Design the fixed shaft on which a crawler's front idler wheel turns. Measured from the wheel's middle, two bushes of 50 mm bore fill the space from 16.5 to 51.5 mm on each side. Thrust collars of 45 mm bore are pressed on from 51.7 to 78 mm, and sliding blocks with 40 mm bores hold the ends from 78 to 118 mm. An M12 set screw in each block bears on the shaft and keeps it from turning. The wheel brings up to 75 kN, shared by both sides. The bushes run in oil, which has to be filled from outside once everything is assembled, and closed with an M12×1.5 taper plug. Grit stays outside the seals. The yearly number is 120.

Each side takes 37.5 kN, which the block answers about 97.5 mm from the middle. The bushes' middles lie at 34 mm, so between them the moment is 37.5 × 63.5 = 2,380 N m. Where the 5 mm oil hole crosses the shaft, this gives some 240 MPa if the hole faces the wheel's pull, and about double at the hole's edge, some 500 MPa. C45 yields at 300 to 370 MPa. So the shaft must be fitted with the cross hole upright, at right angles to the pull, and a line cut 0.5 mm deep across the end without the plug shows the hole's direction. The hole then opens where bending leaves no stress, and the shaft carries about 200 MPa. C45 bears that, and its surface can be hardened under the bushes.

The shaft is turned from both ends in steps of 50, 45 and 40 mm, so collars and blocks go on from either side. The journals are 0.12 mm under size: a pressed-in bush closes by about 0.04 mm, and 0.08 mm is left as running play. They are induction hardened to 54 HRC and ground. A relief 3 mm wide beside each journal lets the grinding wheel run out and the collar seat squarely. Its inner corners have a radius of 0.6 mm, because 37.5 × 45.8 = 1,720 N m still bends the shaft there, 200 MPa on 44.5 mm, and a sharp corner would start a crack. At the radius the stress still peaks at about 2.6 times that, some 520 MPa, so under the full 75 kN C45 yields in the corner's skin. It does so once: the pull never reverses, and 520 MPa is less than twice the yield. A 0.5 mm chamfer in the collar's bore clears the radius. The step up to the collar's seat is under 0.3 mm high, too low for such a radius, so the relief slopes up to it over its last 1 mm.

A bore from one end, threaded for the plug, meets a 5 mm cross hole at the middle and leads the oil between the bushes. The shaft is 234 mm long and ends 1 mm inside each block's outer face.

CAD program (build123d, mm):

```python
"""Idler shaft."""

import math
from build123d import *

PLAY = 0.04
JOURNAL_D = 50
BUSH_FLANGE_T = 2.5
HUB_PRESS, BUSH_PLAY, END_PLAY = 0.05, 0.12, 0.2  # of bushes and collars; pressed in, a bush closes by 0.04 and keeps 0.08 of play; at each thrust face
SEAL_W = 9
COLLAR_BORE = 45
WHEEL_RELIEF = 3
WHEEL_RELIEF_D = 44.5
WHEEL_RELIEF_R, WHEEL_SLOPE = 0.6, 1  # of the relief's inner corners; length of its slope up to the collar's seat
PLUG_D = 12
PLUG_PITCH = 1.5
PLUG_THREAD = 14
OIL_HOLE = 5
MARK_W, MARK_DEEP = 1, 0.5  # the line that shows the cross hole's direction; it stands upright when fitted
THRUST_SUNK = SEAL_W - BUSH_FLANGE_T - END_PLAY  # from a hub's end to its collar's thrust face
IDLER_HUB_L = 116
IDLER_SHAFT_END = 40
BLOCK_W = 40
BLOCK_AT = 98
ALONG_X = (0, 90, 0)


def tan(angle):
    return math.tan(math.radians(angle))


def outline(points):
    """A closed sketch through points; a point with a third number has its corner rounded so."""
    with BuildSketch() as sketch:
        with BuildLine():
            Polyline(*[p[:2] for p in points], close=True)
        make_face()
        for x, y, r in (p for p in points if len(p) > 2):
            fillet(sketch.vertices().sort_by_distance((x, y, 0))[0], r)
    return sketch.sketch


def turned(points):
    """The body of revolution about z of a half section (r, z)."""
    section = outline(points)
    with BuildPart() as body:
        with BuildSketch(Plane.XZ):
            add(section)
        revolve(axis=Axis.Z)
    return body.part


def both_ends(half):
    """A section that is alike on both sides of z = 0, from its upper half."""
    return [*half, *[(p[0], -p[1], *p[2:]) for p in half[::-1] if p[1]]]


BLOCK_IN, BLOCK_OUT = BLOCK_AT - BLOCK_W / 2, BLOCK_AT + BLOCK_W / 2
JOURNAL_R, COLLAR_SEAT_R, IDLER_END_R = (JOURNAL_D - BUSH_PLAY) / 2, (COLLAR_BORE + HUB_PRESS) / 2, (IDLER_SHAFT_END - PLAY) / 2
IDLER_THRUST = IDLER_HUB_L / 2 - THRUST_SUNK
IDLER_END = BLOCK_OUT - 1
SHOULDER = [(COLLAR_SEAT_R, WHEEL_RELIEF), (WHEEL_RELIEF_D / 2, WHEEL_RELIEF - WHEEL_SLOPE, WHEEL_RELIEF_R), (WHEEL_RELIEF_D / 2, 0, WHEEL_RELIEF_R), (JOURNAL_R - 0.5, 0), (JOURNAL_R, -2)]
IDLER_SHAFT = both_ends([(0, IDLER_END), (IDLER_END_R - 1, IDLER_END), (IDLER_END_R, IDLER_END - 1), (IDLER_END_R, BLOCK_IN), (COLLAR_SEAT_R - 0.5, BLOCK_IN), (COLLAR_SEAT_R, BLOCK_IN - 2),
                         *[(r, IDLER_THRUST + z, *corner) for r, z, *corner in SHOULDER]])
blank = turned(IDLER_SHAFT)
port = IDLER_END

core = (PLUG_D - PLUG_PITCH) / 2
way = turned([(0, port + 2), (PLUG_D / 2, port + 2), (PLUG_D / 2, port - PLUG_THREAD), (core, port - PLUG_THREAD), (core, -OIL_HOLE / 2 - 1), (0, -OIL_HOLE / 2 - 1 - core * tan(20))])
with BuildPart() as shaft:
    add(blank)
    add(way, mode=Mode.SUBTRACT)
    Cylinder(OIL_HOLE / 2, 2 * JOURNAL_D, rotation=ALONG_X, mode=Mode.SUBTRACT)
    with Locations((0, 0, -IDLER_END)):  # away from the plug, whose thread stays whole
        Box(IDLER_SHAFT_END, MARK_W, 2 * MARK_DEEP, mode=Mode.SUBTRACT)

result = shaft.part
```
